A tool cart and a supply cabinet both roll on swivel castors. One part, the same for both, joins each castor to the frame above.

- Below: a castor top 120 mm square and 6 mm thick, with four 9 mm holes on a 100 x 100 mm square.
- Above, on the cart: the end of a 70 mm square tube, centred on the castor.
- Above, on the cabinet: a corner of 50 mm tubes, whose centre lines run 17 mm inward of the castor's centre both ways.
- Load: 2 kN on a wheel that trails 35 mm from the swivel's axis.
- Castors must come off with the frame standing on blocks, and nothing can be reached from above.
- Indoor floor. Sixteen a year.

Since nothing can be reached from above, the plate has to hold the castor's screws itself. I tap four M8 holes through it on the 100 mm square. They clear the tubes of both frames, so one plate serves both.

The thread sets the thickness. At 15 mm, an M8 x 20 screw through the 6 mm castor top engages 14 mm and doesn't stand out above.

Strength follows easily. The trailing wheel adds 2 kN x 35 = 70 Nm, or 0.7 kN on one row of screws. With half the wheel load, 1.7 kN acts at worst 42 mm outside the cabinet's tubes: about 15 MPa.

At 130 mm square, the plate backs the whole castor top with 5 mm to spare. It is laser-cut S235 with 10 mm corners, welded to the frame and painted with it.

The part in OpenSCAD (millimetres):

```openscad
// Caster plate.

$fn = 96;

PLATE = 10;
CASTER_PLATE = [130, 130, 15];
CASTER_SCREW = 50;
CASTER_TAP = 8;
eps = 0.01;

module rectangle_rounded(size, r) {
    offset(r = r)
        square([size[0] - 2 * r, size[1] - 2 * r], center = true);
}

module caster_plate_holes() {
    for (x = [-CASTER_SCREW, CASTER_SCREW], y = [-CASTER_SCREW, CASTER_SCREW])
        translate([x, y, -eps])
            cylinder(d = CASTER_TAP, h = CASTER_PLATE[2] + 2 * eps);
}

difference() {
    linear_extrude(height = CASTER_PLATE[2])
        rectangle_rounded(CASTER_PLATE, PLATE);
    caster_plate_holes();
}
```
